I need the pinion for a small servo motor. All heights are from the motor's front face. The shaft is 1.5 mm h6 and ends at 2.3 mm; a 4 mm nose fills the first 0.6 mm.

The pinion drives a 52-tooth aluminium wheel, module 0.3, 20° pressure angle, shifted inward by 0.4 modules. The wheel's axis is 9.6 mm away and its teeth lie between 1.15 and 2.05 mm. The reduction is 4.33 to 1. Round the pinion there is a bore of 4.9 mm.

The motor gives 9 mN·m at stall and runs up to 18,800 rpm, in grease. It reverses constantly, so the pinion must not creep on the shaft. We build 3,000 a year.

The ratio gives 12 teeth. Unshifted they would be undercut, so I shift them outward by 0.4 modules, which also matches the wheel and keeps the 9.6 mm centre distance. The tips come to 4.44 mm, 0.23 mm clear of the bore all round.

The tooth load is only 9 mN·m / 1.8 mm = 5 N. Free-cutting brass C360 carries that, runs well on aluminium in grease, and is turned and hobbed from bar without hardening.

The pinion is 1.5 mm long, from 0.8 mm to the end of the shaft. It clears the nose by 0.2 mm and overlaps the wheel on both sides.

It is held by a press fit alone, since a set screw has no room. The bore is 1.485 mm js6, 0.006 to 0.018 mm tight, with a 0.15 mm lead-in at the motor's end. About 0.8 mm of brass remains under the roots.

CAD program (build123d, mm):

```python
"""Motor pinion. z = 0 is its end toward the motor, 0.8 mm from the motor's front face."""

import math
from build123d import *

MODULE_1 = 0.3
PINION_1 = 12
PRESSURE_ANGLE, SHIFT = 20, 0.4  # pinions are shifted out and wheels in
MOTOR_PINION_L = 1.5
MOTOR_PINION_BORE = 1.485
EDGE = 0.15
UP = (Align.CENTER, Align.CENTER, Align.MIN)


def polar(r, a):
    return r * math.cos(a), r * math.sin(a)


def tip_d(module, teeth, shift):
    return module * (teeth + 2 + 2 * shift)


def toothed(module, teeth, shift, backlash=0):
    """Outline of involute teeth, with a tooth on +x."""
    pressure, pitch = math.radians(PRESSURE_ANGLE), module * teeth / 2
    base, root, top = pitch * math.cos(pressure), pitch + module * (shift - 1.25), tip_d(module, teeth, shift) / 2
    foot = max(base, root + 0.4 * module)  # the involute starts here, above the root's fillet
    involute = lambda a: math.tan(a) - a
    half = lambda r: (module * (math.pi / 2 + 2 * shift * math.tan(pressure)) - backlash) / (2 * pitch) + involute(pressure) - involute(math.acos(base / r))
    flank = [foot + (top - foot) * (k / 4) ** 1.5 for k in range(5)]
    step, edges = 2 * math.pi / teeth, []
    blend = min(0.3 * module / root, 0.8 * (step / 2 - half(foot)))
    for a in (k * step for k in range(teeth)):
        for side in (-1, 1):
            edges.append(Edge.make_spline([Vector(polar(r, a + side * half(r))) for r in flank]))
            edges.append(Edge.make_three_point_arc(*[polar(root + (foot - root) * up, a + side * (half(foot) + blend * out)) for up, out in ((1, 0), (0.35, 0.3), (0, 1))]))
        edges.append(Edge.make_three_point_arc(polar(top, a - half(top)), polar(top, a), polar(top, a + half(top))))
        edges.append(Edge.make_three_point_arc(polar(root, a + half(foot) + blend), polar(root, a + step / 2), polar(root, a + step - half(foot) - blend)))
    return Face(Wire(edges))


with BuildPart() as pinion:
    extrude(toothed(MODULE_1, PINION_1, SHIFT), amount=MOTOR_PINION_L, dir=(0, 0, 1))
    Cylinder(MOTOR_PINION_BORE / 2, MOTOR_PINION_L, align=UP, mode=Mode.SUBTRACT)
    Cone(MOTOR_PINION_BORE / 2 + EDGE, MOTOR_PINION_BORE / 2, EDGE, align=UP, mode=Mode.SUBTRACT)

result = pinion.part
```
